- Job: stiffen the foot of a floor column that carries a robot's beam, against sway along the beam (y).
- Column: 180 mm square tube with an 8 mm wall, standing in the middle of its foot plate. One gusset goes on each of the two faces that look along x.
- Foot plate: 380 mm (x) by 450 mm (y). M24 nuts, 42 mm over their corners, sit at x ±160, y ±200 from the column's centre and need a spanner.
- Above, on one of these two faces: a bolted plate begins 1,003 mm over the foot plate.
- Load: when a runaway carriage hits its end stop, 19 kN m bends the column at the foot. The moment falls to nothing about 1,500 mm up.
- Indoors, painted together with the column.
- 800 a year.

The bending acts along y, so the useful metal is a plate lying flat on the column's face and spreading sideways, edge-on to the load. The tube alone would put 19 kN m / 302,000 mm³ = 63 MPa straight into its foot weld. Two plates 20 mm thick and 400 mm wide have 2 x 20 x 400² / 6 = 1.07 million mm³, which brings that to 18 MPa even without the tube.

The 400 mm base stays 25 mm inside the foot plate at each end, which leaves room for the weld. Lying flat, the plate reaches only 110 mm from the column's centre, so the nuts at 160 stay free for a spanner.

It narrows to the tube's own 180 mm at 750 mm height, where the moment has halved. Much of the added stiffness has faded by then, so the step at its top edge is smaller. It is a plain four-sided blank in S235, plasma-cut, with no holes and no left or right hand.

CAD program (OpenSCAD, mm):

```openscad
// Gusset, drawn lying down: x runs along the beam (the brief's y), y upward from the foot plate, z outward from the column's face.

$fn = 96;

PLATE = 20;
COLUMN = 180;
GUSSET_BASE = 400;
GUSSET_H = 750;

module gusset() {
    linear_extrude(PLATE)
        polygon([
            [-GUSSET_BASE / 2, 0],
            [GUSSET_BASE / 2, 0],
            [COLUMN / 2, GUSSET_H],
            [-COLUMN / 2, GUSSET_H]
        ]);
}

gusset();
```
